The left side of a palm-size toy helicopter needs a light cover that keeps knocks off its motors and shuts the tail wires into the boom. Positions are in mm from the mast (x aft, y right) and floor (z): it rests on posts at x 9.7, z 9.3, y −5.6; x −0.5, z 19.4, y −5.0; and x −6.2, z 11.9, y −5.6, and on the boom at x 40.8, z 18.5, y −0.5, with Ø1.2 screws at all but the third; a Ø1.0 dowel at x 11.3, z 15.8 stands on a Ø1.9 post ending at y −4.3. The boom is 3.0 wide and 2.2 high about z 20.1, and lacks its left part beyond y −0.5 as far as x 46; a Ø10.9 gear on the mast rises to z 8.5, and a Ø1.6 canopy peg crosses at x 1.6, z 22. The two motors, Ø6 and 12 long, stand upright at y −1.3, one at x −6.2 from z 10.2 and one at x 6.2 from z 9.0, in rings that reach y −5.0; the canopy's sides cover the one at x −6.2 from z 14.2 up. We need 200,000 a year for indoor use.

Guarding the motors and closing the boom can be one piece, so I mould both together in PA6 with a 0.6 mm wall. The mould needs only two plates, because every window and hole faces sideways.

The wall follows its supports. Its lower rail lies at y −6.2, it steps in to −5.6 above, and from x 12.8 it leans in to meet the boom. There it becomes the boom's missing left part, 1.0 mm thick, and runs to x 45.8. A screw near the end holds it shut.

Windows and two rail slots take out weight and leave bars that keep knocks off the motors. The front edge slopes from z 21.2 at x −3.0 down to z 13.5 at x −9.5, and leaves the upper part of the front motor to the canopy. The dowel has a 1.2 mm hole in a small boss, which places the frame before the screws go in. A notch clears the canopy peg. The inside of the lower edge is relieved to a 5.75 mm radius, up to z 8.8, so the risen gear keeps 0.3 mm all round.

CAD program (CadQuery, mm):

```python
"""Left frame."""

from math import hypot
import cadquery as cq

HEIGHT = 51
PLAY = 0.1
RUNNING = 0.2
CLEAR_D = 1.3
BOSS_D = 2.4
END_PLAY = 0.4  # the gear on the mast rises by it in flight
GEAR_D = 10.9
GEAR_W = 1.2
BOTTOM_GEAR_Z = 6.9
GEAR_ROOM = 0.3  # between the side frames and the bottom gear as it stands in flight
GEAR_ROOM_Z = BOTTOM_GEAR_Z + GEAR_W + END_PLAY + GEAR_ROOM
PEG = (1.6, 22.0)
PEG_ROOT_D = 1.6
LOW_POST = (9.7, 9.3)
DOWEL_POST = (11.3, 15.8)
LEFT_POST = (-0.5, 19.4)
TAIL_POST = (40.8, 18.5)
DOWEL_D, DOWEL_POST_D = 1.0, 1.9
BOOM_Z = 20.1
BOOM_H = 2.2
BOOM_W = 3.0
BOOM_R = 0.7
SPLIT_Y = -0.5
BOOM_TOP, BOOM_BOTTOM = BOOM_Z + BOOM_H / 2, BOOM_Z - BOOM_H / 2
COVER_X = 22.7
COVER_END = 45.8
SIDE_WALL, LEFT_Y, RAIL_Y, RAIL_Z, SHOULDER_Z, CREASE_X, SIDE_END = 0.6, -5.6, -6.2, 12.5, 14.4, 12.8, 26.2
LEFT_OUTLINE = [(-9.5, 8.5), (8.0, 8.5), (10.6, 8.2), (SIDE_END, 15.8), (SIDE_END, BOOM_TOP), (-3.0, BOOM_TOP), (-9.5, 13.5)]
SIDE_WINDOW, FRONT_WINDOW = (1.0, 8.9, 14.7, 19.0), [(-6.2, 14.7), (-1.0, 14.7), (-1.0, 16.0), (-3.6, 18.2)]
REAR_WINDOW = [(13.7, 19.0), (13.7, 11.8), (21.1, 15.9), (21.1, 19.0)]
RAIL_SLOTS = [(-6.6, -0.6, 9.8, 11.3), (1.8, 7.7, 9.8, 11.3)]
LOBE_D, DOWEL_RECESS, DOWEL_BOSS_Y = 2.9, 0.4, -4.3
HEEL_R = 3.0


def side(y):
    """The plane at y, with sketch coordinates (x, z); its normal points to the left."""
    return cq.Workplane("XZ", origin=(0, y, 0))


def span(x0, x1, z0, z1):
    return [(x0, z0), (x1, z0), (x1, z1), (x0, z1)]


def outline(points, y0, y1):
    """Extrudes a side view's outline from y0 to y1."""
    return side(y0).polyline(points).close().extrude(y0 - y1)


def disc(at, d, y0, y1):
    """Extrudes a disc in the side view from y0 to y1."""
    return side(y0).center(*at).circle(d / 2).extrude(y0 - y1)


def left_form(inset):
    """All that lies inside the left frame's outer face moved in by inset."""
    lean = (-BOOM_W / 2 - LEFT_Y) / (SIDE_END - CREASE_X)
    taper_y = lambda x: LEFT_Y + inset * hypot(1, lean) + (x - CREASE_X) * lean
    plan = (
        cq.Workplane("XY")
        .polyline([(-20, taper_y(-20)), (SIDE_END, taper_y(SIDE_END)), (SIDE_END, 20), (-20, 20)])
        .close()
        .extrude(HEIGHT)
    )
    return (
        cq.Workplane("YZ", origin=(-20, 0, 0))
        .polyline([(RAIL_Y + inset, 0), (RAIL_Y + inset, RAIL_Z), (LEFT_Y + inset, SHOULDER_Z), (LEFT_Y + inset, HEIGHT), (20, HEIGHT), (20, 0)])
        .close()
        .extrude(SIDE_END + 20)
        .intersect(plan)
    )


def side_view(points, windows):
    """A side frame's outline, with its screw lobe, the notch for the canopy's peg and its windows."""
    view = (
        outline(points, RAIL_Y, 0)
        .edges("|Y")
        .filter(lambda e: e.Center().x < CREASE_X)
        .fillet(0.8)
        .edges("|Y")
        .edges(">X")
        .edges("<Z")
        .fillet(HEEL_R)
        .union(disc(LOW_POST, LOBE_D, RAIL_Y, 0))
        .cut(disc(PEG, PEG_ROOT_D + 4 * PLAY, RAIL_Y, 0))
    )
    for window, radius in windows:
        view = view.cut(outline(window, RAIL_Y, 0).edges("|Y").fillet(radius))
    return view


def make_left_frame():
    windows = [(span(*SIDE_WINDOW), 1.2), (REAR_WINDOW, 0.9), (FRONT_WINDOW, 0.5), *((span(*s), 0.5) for s in RAIL_SLOTS)]
    cover = (
        outline(span(COVER_X, COVER_END, BOOM_BOTTOM, BOOM_TOP), -BOOM_W / 2, SPLIT_Y)
        .edges("|X and <Y")
        .fillet(BOOM_R)
        .edges("|Y and >X")
        .fillet(0.3)
        .union(disc(TAIL_POST, BOSS_D, -BOOM_W / 2, SPLIT_Y))
    )
    outer, inner = left_form(0), left_form(SIDE_WALL)
    frame = outer.cut(inner).intersect(side_view(LEFT_OUTLINE, windows))
    # The cover that shuts the boom's wire duct
    frame = frame.union(outer.intersect(outline(span(COVER_X, SIDE_END, BOOM_BOTTOM, BOOM_TOP), RAIL_Y, SPLIT_Y)))
    frame = frame.union(cover)
    frame = frame.cut(
        inner.intersect(outline(span(COVER_X, SIDE_END - 1.5, BOOM_BOTTOM + SIDE_WALL, BOOM_TOP - SIDE_WALL), RAIL_Y, SPLIT_Y))
    )
    # Relief for the bottom gear inside the lower edge
    frame = frame.cut(
        cq.Workplane("XY", origin=(0, 0, BOTTOM_GEAR_Z)).circle(GEAR_D / 2 + GEAR_ROOM).extrude(GEAR_ROOM_Z - BOTTOM_GEAR_Z)
    )
    # Socket for the chassis' dowel, and screw holes
    frame = (
        frame.union(disc(DOWEL_POST, DOWEL_POST_D + 0.9, LEFT_Y + SIDE_WALL / 2, DOWEL_BOSS_Y))
        .cut(disc(DOWEL_POST, DOWEL_POST_D, LEFT_Y, LEFT_Y + DOWEL_RECESS))
        .cut(disc(DOWEL_POST, DOWEL_D + RUNNING, LEFT_Y, DOWEL_BOSS_Y))
    )
    for at in (LOW_POST, LEFT_POST, TAIL_POST):
        frame = frame.cut(disc(at, CLEAR_D, RAIL_Y, 0))
    return frame


result = make_left_frame()
```
